- Intermediate gear between a motor's pinion and a shaft's wheel in a robot arm.
- Pinion and wheel each have 39 teeth of module 2.5, 20° pressure angle, and are 20 mm wide. Their axes lie 97.5 mm to either side of this one, in one line.
- It turns on a fixed 17 mm pin, on two ball bearings 17 × 40 × 12 mm whose outer faces are 46 mm apart.
- Two are used in each robot. In one the teeth mesh at the front end of those 46 mm, in the other at the rear end.
- Torque: 22 Nm steady and 53 Nm at peak, both ways, at 3,000 rpm.
- Oil bath, three shifts.
- 1,000 a year.

The centre distance fixes the teeth: 2 × 97.5 / 2.5 - 39 = 39. What is left is the body. The teeth sit at one end of a 46 mm hub, so the same piece turned round serves both places.

Each bearing has a 40 mm seat, 12 mm deep, at its end of the hub. The bore between them is 34 mm and forms both shoulders. The hub is 54 mm outside, which leaves 7 mm of wall over the bearings.

At peak a tooth carries 53 / 0.04875 = 1,090 N. On a 20 mm face that is about 56 MPa in bending, but the load reverses from mesh to mesh and never rests in three shifts. So the gear is case-hardened 16MnCr5.

It is turned and hobbed, then hardened, and the bearing seats are ground. The flanks must be ground too, though leaving them as hobbed would be cheaper. At 3,000 rpm they run at π × 0.0975 × 50 = 15 m/s, which asks for about quality 6. Hobbed and then hardened, they would come out near quality 9, run loudly and wear early. So the hob leaves 0.15 mm on each flank, and grinding takes that off, down to the drawn outline. The pinion and the wheel need the same. Each tooth is drawn 0.12 mm thinner than half the pitch, for backlash.

The model, in CadQuery:

```python
"""Idler."""

import math
import cadquery as cq

SPUR_M, SPUR_Z, SPUR_W, SPUR_HUB_L, BACKLASH = 2.5, 39, 20, 46, 0.12
SEAT40 = 39.99
HUB_D, BORE_D, SEAT_DEPTH, EDGE = 54, 34, 12, 0.5


def polar(radius, angle):
    return radius * math.cos(math.radians(angle)), radius * math.sin(math.radians(angle))


def half_tooth(module, teeth, radius, backlash):
    """Half of a 20 degree involute tooth's angle at this radius, in degrees."""
    pitch = module * teeth / 2
    base = pitch * math.cos(math.radians(20))
    roll = lambda r: math.tan(math.acos(base / r)) - math.acos(base / r)
    return math.degrees((math.pi * module / 2 - backlash) / (2 * pitch) + roll(pitch) - roll(max(radius, base)))


def flank(module, teeth, count, backlash=BACKLASH, addendum=1):
    """Points (radius, half of the tooth's angle) up a flank."""
    pitch = module * teeth / 2
    low = max(pitch * math.cos(math.radians(20)), pitch - 1.25 * module)
    radii = [low + (pitch + addendum * module - low) * k / (count - 1) for k in range(count)]
    return [(r, half_tooth(module, teeth, r, backlash)) for r in radii]


def spur_outline(module, teeth):
    side, root = flank(module, teeth, 6), module * (teeth / 2 - 1.25)
    foot, tip = side[0][1], side[-1][0]
    outline = cq.Workplane("XY").moveTo(*polar(root, -foot))
    for k in range(teeth):
        turn = 360 * k / teeth
        rising = [polar(r, turn - half) for r, half in side]
        falling = [polar(r, turn + half) for r, half in reversed(side)]
        outline = (
            outline.lineTo(*rising[0])
            .spline(rising[1:], includeCurrent=True)
            .threePointArc(polar(tip, turn), falling[0])
            .spline(falling[1:], includeCurrent=True)
            .lineTo(*polar(root, turn + foot))
            .threePointArc(polar(root, turn + 180 / teeth), polar(root, turn + 360 / teeth - foot))
        )
    return outline.close()


hub = cq.Workplane("XY").circle(HUB_D / 2).extrude(SPUR_HUB_L).faces(">Z").chamfer(EDGE)

# A seat at each end of the bore, with a chamfer on each edge that stands out
seat, bore = SEAT40 / 2, BORE_D / 2
bores = (
    cq.Workplane("XZ")
    .polyline([
        (0, 0),
        (seat + EDGE, 0),
        (seat, EDGE),
        (seat, SEAT_DEPTH),
        (bore + EDGE, SEAT_DEPTH),
        (bore, SEAT_DEPTH + EDGE),
        (bore, SPUR_HUB_L - SEAT_DEPTH - EDGE),
        (bore + EDGE, SPUR_HUB_L - SEAT_DEPTH),
        (seat, SPUR_HUB_L - SEAT_DEPTH),
        (seat, SPUR_HUB_L - EDGE),
        (seat + EDGE, SPUR_HUB_L),
        (0, SPUR_HUB_L),
    ])
    .close()
    .revolve(360, (0, 0, 0), (0, 1, 0))
)

result = spur_outline(SPUR_M, SPUR_Z).extrude(SPUR_W).union(hub).cut(bores)
```
